Small rollers carry and lead the robot's rubber tracks. In the outer face of each outer roller is a 30 mm opening with the axle's nut inside, and mud must be kept out of it. Design the cover.

The roller is anodised aluminium. Round the opening it has a flat seat in a recess 76 mm across and 3 mm deep, with four M4 threads on a 44 mm circle. The axle ends 2 mm below the seat. Only screw heads may stand out of the recess, as rubble scrapes along this side.

The cover carries no load apart from knocks, and comes off whenever a roller is changed. Volume: 600 a year.

A flat disc is enough: the axle stays below the seat, so nothing needs a dome. It is cut by laser from 6061 aluminium, tumbled to take off the sharp edges, and anodised like the roller it sits on.

At 3 mm thick it fills the recess to the rim. Rubble then slides over it and finds no raised edge to catch, and only the four low button heads stand proud.

The diameter is 62 mm. That covers the 30 mm opening with a 16 mm wide seat all round, and leaves almost 7 mm of metal outside each screw hole. It also leaves 7 mm to the recess's wall, so a blade gets behind the edge when dried mud holds the cover. The four holes are 4.5 mm, which gives the M4 screws enough play for laser-cut positions.

CAD program (FreeCAD, mm):

```python
"""Roller cap."""

import FreeCAD as App
import Part
from FreeCAD import Vector
from math import cos, radians, sin


def polar(r, angle):
    return r * cos(radians(angle)), r * sin(radians(angle))


def circle_of(pcd, count, first=0):
    return [polar(pcd / 2, first + 360 * k / count) for k in range(count)]


CLEAR = {3: 3.4, 4: 4.5, 5: 5.5, 6: 6.6, 8: 9, 10: 11, 12: 13.5, 16: 18}
CAP_T = 3
CAP = 62
CAP_PCD = 44


def holes(shape, d, spots, top, depth):
    """Plain holes, down from the height top."""
    return shape.cut([Part.makeCylinder(d / 2, depth, Vector(x, y, top - depth)) for x, y in spots])


cap = Part.makeCylinder(CAP / 2, CAP_T)
cap = holes(cap, CLEAR[4], circle_of(CAP_PCD, 4), CAP_T, CAP_T)

result = cap
Part.show(result)
```
